- Backs the safety contact edge at the foot of a robot's front fascia.
- Datum: the fascia's foot at mid-width. Heights run up the fascia, which leans back 3 degrees; the plate lies against its inner face.
- Contact edge: 300 long, 14 high, centred 8 up, held by M4 × 12 screws at 0 and ±120. Its 3 mm rail and the 4 mm fascia lie under the heads.
- Its 3 mm lead comes through 60 to the robot's left, 8 up.
- The steel floor plate's front edge, 300 wide, meets the plate's back from 8 to 13 up. It has a half-round notch of 5 mm radius behind each screw, and behind the lead a slot 10 wide and 25 deep.
- A scanner slot's lip begins 44 up and must stay clear.
- A stalled robot pushes with 900 N.
- Wet floors, knocks; 400 needed yearly.

The push comes in at the height of the floor plate's edge, so the plate only has to spread it and hold the screws. It is a flat laser-cut piece of 5 mm S235, welded to the floor.

Rail and fascia take up 7 mm of each screw and leave 5 mm. That is the plate's thickness, so the M4 threads are fully used and nothing sticks out behind.

It is 300 mm wide, like the floor's edge and the contact edge. It starts 1 mm above the fascia's foot and ends at 38, about 6 mm under the scanner slot's lip, with its upper corners rounded to 10 mm. For the lead there is a notch 16 mm wide, open at the foot and reaching 18 up. There the lead has room to turn up through the slot in the floor's edge.

CAD program (build123d, mm):

```python
"""Nose plate, drawn lying on its back face: x runs to the robot's left, y up the fascia from its foot, and z to the robot's front."""

import math
from build123d import *

SKIRT_Z = 20
DRAFT = 3
EDGE_Z = 28
EDGE_SCREWS = (-120, 0, 120)
EDGE_LEAD_X = 60
RIB_T = 5
NOSE_W = 300
NOSE_FOOT = 1
NOSE_H = 38


def mirrored(half):
    """A whole outline from its +x half, given from the bottom up."""
    return half + [(-p[0], *p[1:]) for p in reversed(half)]


def outline(points):
    """A polygon through (x, y) or (x, y, corner radius)."""
    corners = [p[:2] for p in points]
    turning = sum(a[0] * b[1] - b[0] * a[1] for a, b in zip(corners, corners[1:] + corners[:1]))
    with BuildSketch() as sketch:
        Polygon(*(corners if turning > 0 else corners[::-1]), align=None)
        for x, y, *radius in points:
            if radius:
                fillet(sketch.vertices().sort_by_distance((x, y, 0))[0], radius[0])
    return sketch.sketch


def holes(points, d, plane=Plane.XY):
    with Locations(plane), Locations(*points):
        Cylinder(d / 2, 1200, mode=Mode.SUBTRACT)


def slope_of(z):
    """The height z over the ground, measured up the leaning fascia from its foot."""
    return (z - SKIRT_Z) / math.cos(math.radians(DRAFT))


EDGE_SPOTS = [(x, slope_of(EDGE_Z)) for x in EDGE_SCREWS]
wide = NOSE_W
high = NOSE_H

with BuildPart() as part:
    extrude(outline(mirrored([(wide / 2, NOSE_FOOT), (wide / 2, high, 10)])), RIB_T)
    holes(EDGE_SPOTS, 4)
    with BuildSketch(Pos(EDGE_LEAD_X, 0)):
        SlotOverall(36, 16, rotation=90)  # the edge's lead passes here
    extrude(amount=RIB_T, mode=Mode.SUBTRACT)

result = part.part
```
